Three switchable magnets hold a portable robot arm on steel plate. Each needs a piece that ties it to the arm's base plate.

- Datum: the base's centre axis and the magnets' soles; x runs outward.
- Magnet: 60 × 48 × 30 mm high, from x = 92 to 152, with M6 threads 9 mm deep in its top at x = 106 and 138. A key turns its switch from the outer end, which must stay free.
- Base plate: its seat faces down, 38 mm above the soles, and ends at x = 90. Side walls 46.2 mm apart guide the piece from x = 62, where an end wall joins them with corner radii of 5.5 mm. Two M5 screws come from above at x = 81, 14 mm either side of the middle.
- Load: the magnet's full pull of 1.77 kN.
- The arm is carried by hand, so nothing may catch fingers or gloves.
- Spatter, oil and damp.
- 900 a year.

The magnet's pull acts at x = 122, 41 mm beyond the M5 screws, so the piece works as a short cantilever. The moment is 1.77 kN × 41 mm = 73 N m. The two screw holes leave a section 36 × 8 mm, which sees about 190 MPa, roughly two thirds of the yield of 6061-T6. Steel would be stronger than needed and heavier to carry.

A flat block, 89 mm long, does the job. It is milled, since it needs only an outline, a chamfer and four holes. The guiding walls take sideways force, so the M5 screws carry only tension. They thread straight into the full 8 mm of the block, which saves nuts.

The M6 screws have button heads, 3.3 mm high, which sit in counterbores 3.5 mm deep and end just below the surface. The block stops 1 mm short of the magnet's outer end and leaves the switch free. Upright corners have a 6 mm radius for the hands, and the inner two clear the corners of the base plate's pocket. Sharp edges round the top would cut fingers and gloves, so they have a 1 mm chamfer.

Powder coating covers the top, the sides and the outer end beyond x = 90. The faces within the base plate, the underside, the counterbores and the threads are masked: a coat of 0.06 to 0.1 mm on each side would take most or all of the 0.2 mm play between the guiding walls.

The part in build123d (millimetres):

```python
"""Magnet bracket."""

import math
from dataclasses import dataclass
from build123d import *

CUT = Mode.SUBTRACT
PITCH = {2: 0.4, 2.5: 0.45, 3: 0.5, 4: 0.7, 5: 0.8, 6: 1, 8: 1.25, 10: 1.5, 12: 1.75, 16: 1.5, 20: 1.5}
CLEAR = {2: 2.2, 2.5: 2.9, 3: 3.4, 4: 4.5, 5: 5.5, 6: 6.6, 8: 9, 10: 11, 12: 13}
POINT = 140


def grid(xs, ys):
    return [(x, y) for x in xs for y in ys]


def both(v):
    return (-v, v)


def facing(point, way):
    """A place at point whose z runs along way."""
    return Plane(point, x_dir=(0, 1, 0) if abs(way[0]) > 0.999 else (1, 0, 0) if way[0] == 0 else (0, 0, 1), z_dir=way).location


@dataclass
class Holes:
    """Like holes: their mouths, the way out of the metal, diameter and depth at full diameter."""
    mouths: list
    out: tuple
    d: float
    depth: float
    through: bool = False
    tap: float = 0  # length of thread
    ream: bool = False
    counterbore: tuple = None  # diameter, depth
    countersink: float = 0
    point: float = POINT
    fine: float = 0  # pitch, where it isn't the usual one

    @property
    def pitch(self):
        return self.fine or PITCH[self.d]

    @property
    def drill(self):
        return self.d - self.pitch if self.tap else self.d

    def seats(self, above=0):
        """Where a screw's head bears: in the counterbore, or so far above the mouth."""
        return [facing(m, self.out) * Pos(0, 0, above - (self.counterbore[1] if self.counterbore else 0)) for m in self.mouths]

    def threads(self):
        return [{"male": False, "d": self.d, "pitch": PITCH[self.d], "from": list(m), "to": list(Vector(m) - Vector(self.out) * self.tap)} for m in self.mouths]


def from_top(z, spots, d, depth, **kind):
    return Holes([(x, y, z) for x, y in spots], (0, 0, 1), d, depth, **kind)


def drill(*patterns):
    """Cuts hole patterns into the piece that is being built."""
    for h in patterns:
        r = h.drill / 2
        side = [(h.d / 2, 0)]
        if h.counterbore:
            side = [(h.counterbore[0] / 2, 0), (h.counterbore[0] / 2, -h.counterbore[1]), (h.d / 2, -h.counterbore[1])]
        if h.countersink:
            side = [(h.countersink / 2 + 0.5, 0.5), (h.d / 2, (h.d - h.countersink) / 2)]
        if h.through:
            side += [(h.d / 2, -h.depth), (0, -h.depth)]
        else:
            side += [(h.d / 2, -h.tap), (r, -h.tap)] * bool(h.tap) + [(r, -h.depth), (0, -h.depth - r / math.tan(math.radians(h.point / 2)))]
        tool = Solid.revolve(Face(Wire.make_polygon([(x, 0, z) for x, z in [(0, side[0][1]), *side]])), 360, Axis.Z)
        add([tool.moved(facing(m, h.out)) for m in h.mouths], mode=CUT)


def outline(points, plane=Plane.XY, radius=0):
    """A flat outline whose normal is its plane's; a corner (u, v, r) has a radius of its own."""
    if sum(a[0] * b[1] - a[1] * b[0] for a, b in zip(points, [*points[1:], points[0]])) < 0:
        points = points[::-1]
    face = Face(Wire.make_polygon([p[:2] for p in points]))
    for p in points:
        if r := p[2] if len(p) > 2 else radius:
            face = face.fillet_2d(r, [face.vertices().sort_by_distance((*p[:2], 0))[0]])
    return plane * face


def oblong(us, vs):
    return [(us[0], vs[0]), (us[1], vs[0]), (us[1], vs[1]), (us[0], vs[1])]


def block(xs, ys, zs, radius=0, mode=Mode.ADD):
    """Adds or cuts a block between the given faces, with rounded upright edges."""
    extrude(outline(oblong(xs, ys), Plane.XY.offset(zs[0]), radius), zs[1] - zs[0], dir=(0, 0, 1), mode=mode)


MAGNET_X = (92, 152)
MAGNET_H = 30
BRACKET_T = 8
BRACKET_X, BRACKET_W = (62, MAGNET_X[1] - 1), 46
BRACKET_TOP = MAGNET_H + BRACKET_T
BRACKET_CORNER = 6
BRACKET_EDGE = 1  # chamfer round the top, for the hands
BRACKET_SPOTS = grid([81], both(14))
MAGNET_SPOTS = [(106, 0), (138, 0)]
BRACKET_HOLES = [from_top(BRACKET_TOP, BRACKET_SPOTS, 5, BRACKET_T, through=True, tap=BRACKET_T), from_top(BRACKET_TOP, MAGNET_SPOTS, CLEAR[6], BRACKET_T, through=True, counterbore=(11, 3.5))]

with BuildPart() as bracket:
    block(BRACKET_X, both(BRACKET_W / 2), (MAGNET_H, BRACKET_TOP), BRACKET_CORNER)
    chamfer(bracket.faces().sort_by(Axis.Z)[-1].edges(), BRACKET_EDGE)
    drill(*BRACKET_HOLES)

result = bracket.part
```
